Each end of a motor's wound stator needs a piece that keeps the coils off the steel and in place. One shape should serve both ends: 6,000 a year.

Datum is the end face of the lamination stack, with radii from the axis. The stack has a 33 mm bore radius and 12 teeth, 9 mm wide, with slots out to radius 50. Each slot opens to the bore through a mouth 2.5 mm wide. Under the tooth tips its wall slopes from 34.2 mm out at the mouth to 35.2 mm at the tooth's flank; the corners there and at the floor have 0.8 mm radii. Slot liners of 0.25 mm turn in under the tips, to 3.3 mm from the flank, and stick out 2 mm from the stack. The end turns start there; they are 4.5 mm high at radius 35.7 and 6 mm high at radius 49.7, and the needle pulls them tight.

The rotor turns at radius 32.4 and must also pass through when the motor is built. At one end a circuit board, a ring of 33.5 to 52 mm radius, rests on this part 9 mm from the datum. The frame's bore is 55.3 mm in radius. Windings reach 150 °C and are soaked in resin.

At 150 °C, and with wire pulling on thin walls, I choose PPS with 40% glass. It is injection moulded, since twelve identical bays would be hopeless to cut.

The base is a 2 mm cheek, level with the ends of the liners, so the wire passes from one to the other without a step. Its slots are 0.1 mm larger than the punched ones under the tips, along the flanks and at the floor, which keeps the cheek from pinching the liners. Their mouths are 3.2 mm wide, against 2.5 mm in the steel.

Twelve horns stand at the inner edge, 13 mm wide and 7 mm high. The end turns there reach 2 + 4.5 = 6.5 mm, so they can't slip over towards the rotor. The horns stay just outside the stator's bore, so the rotor still passes.

Outside the coils runs a fence, 1.6 mm thick at radius 50.9. It is 9 mm high: above the 8 mm of the outer end turns, and right for the board to rest on. Fence and horns taper towards their tips, so the part leaves a plain two-part mould.

The part in CadQuery (millimetres):

```python
"""End insulator."""

import math
import cadquery as cq

TEETH = 12
TOOTH_W = 9
HALF_SLOT = 180 / TEETH
SLOT_OPENING, TIP_END, TIP_ROOT, SLOT_FLOOR, SLOT_FILLET = 2.5, 34.2, 35.2, 50, 0.8
LINER_LIP = 3.3
CHEEK_T, CHEEK_D, CHEEK_PLAY = 2, 108, 0.1
FENCE_R, FENCE_T, FENCE_H = 50.9, 1.6, 9
HORN_R, HORN_W, HORN_H = 33.3, 13, 7


def polar(radius, angle):
    return radius * math.cos(math.radians(angle)), radius * math.sin(math.radians(angle))


def turned_by(point, angle):
    (c, s), (x, y) = polar(1, angle), point
    return x * c - y * s, x * s + y * c


def section(points):
    """Half section of a turned shape, from (diameter, z) points."""
    return cq.Workplane("XZ").polyline([(d / 2, z) for d, z in points]).close()


def tooth_side(u, lap=0.0):
    """A point on the flank of the tooth that bounds the slot on +x from below, u from the axis."""
    return turned_by((u, TOOTH_W / 2 + lap), -HALF_SLOT)


def flank_end(floor, lap=0.0):
    """How far out a tooth's flank meets the slot's floor."""
    c, s = polar(1, HALF_SLOT)
    return (floor - (TOOTH_W / 2 + lap) * s) / c


def under_tip(along, lap=0.0):
    """A point under the tip of that tooth, so far along from its flank."""
    root = cq.Vector(*tooth_side(TIP_ROOT))
    way = (cq.Vector(TIP_END, -SLOT_OPENING / 2) - root).normalized()
    return (root + way * along + cq.Vector(way.y, -way.x) * lap).toTuple()[:2]


def both_sides(half):
    return half + [(x, -y) for x, y in half[::-1]]


TIP_FOLD = cq.Vector(*polar(1, 180 - HALF_SLOT)).getAngle(cq.Vector(*under_tip(1)) - cq.Vector(*under_tip(0)))  # from the flank to the tip's underside, in radians


def slot_wall(lip, lap):
    """Half a slot's wall, moved in by lap: from under the tooth's tip, along its flank, to the floor."""
    return [under_tip(lip, lap), under_tip(lap * math.tan(TIP_FOLD / 2), lap), tooth_side(flank_end(SLOT_FLOOR - lap, lap), lap)]


def all_round(body, start=0):
    """Copies of a body about the axis, one for each tooth."""
    return cq.Workplane("XY").polarArray(0, start, 360, TEETH).eachpoint(lambda loc: body.val().moved(loc))


wall = slot_wall(LINER_LIP, -CHEEK_PLAY)
slot_corners = cq.selectors.BoxSelector(
    ((TIP_END + TIP_ROOT) / 2, -SLOT_FLOOR, CHEEK_T / 4),
    (SLOT_FLOOR + 1, SLOT_FLOOR, CHEEK_T * 3 / 4),
)
slot = (
    cq.Workplane("XY")
    .polyline(both_sides([(HORN_R - 2, wall[0][1]), *wall]))
    .close()
    .extrude(CHEEK_T)
    .edges(slot_corners)
    .fillet(SLOT_FILLET + CHEEK_PLAY)
)

root, beyond = (cq.Vector(*turned_by(p, HALF_SLOT)) for p in wall[1::-1])
tip = root + (beyond - root) * ((HORN_W / 2 - root.y) / (beyond.y - root.y))
horn = (
    cq.Workplane("XY")
    .polyline([(HORN_R, 0)] + both_sides([(math.sqrt(HORN_R**2 - tip.y**2), -tip.y), (tip.x, -tip.y), (root.x, -root.y)]))
    .close()
    .extrude(HORN_H, taper=1)
)

cheek = cq.Workplane("XY").circle(CHEEK_D / 2).circle(HORN_R + 0.5).extrude(CHEEK_T).cut(all_round(slot))
fence = section(
    [(2 * FENCE_R, CHEEK_T), (2 * (FENCE_R + FENCE_T), CHEEK_T), (2 * (FENCE_R + FENCE_T) - 0.3, FENCE_H), (2 * FENCE_R + 0.3, FENCE_H)]
).revolve(360, (0, 0, 0), (0, 1, 0))

# horns, shaped like the tooth tips, keep the end turns off the rotor
result = cheek.union(fence).union(all_round(horn, HALF_SLOT))
```
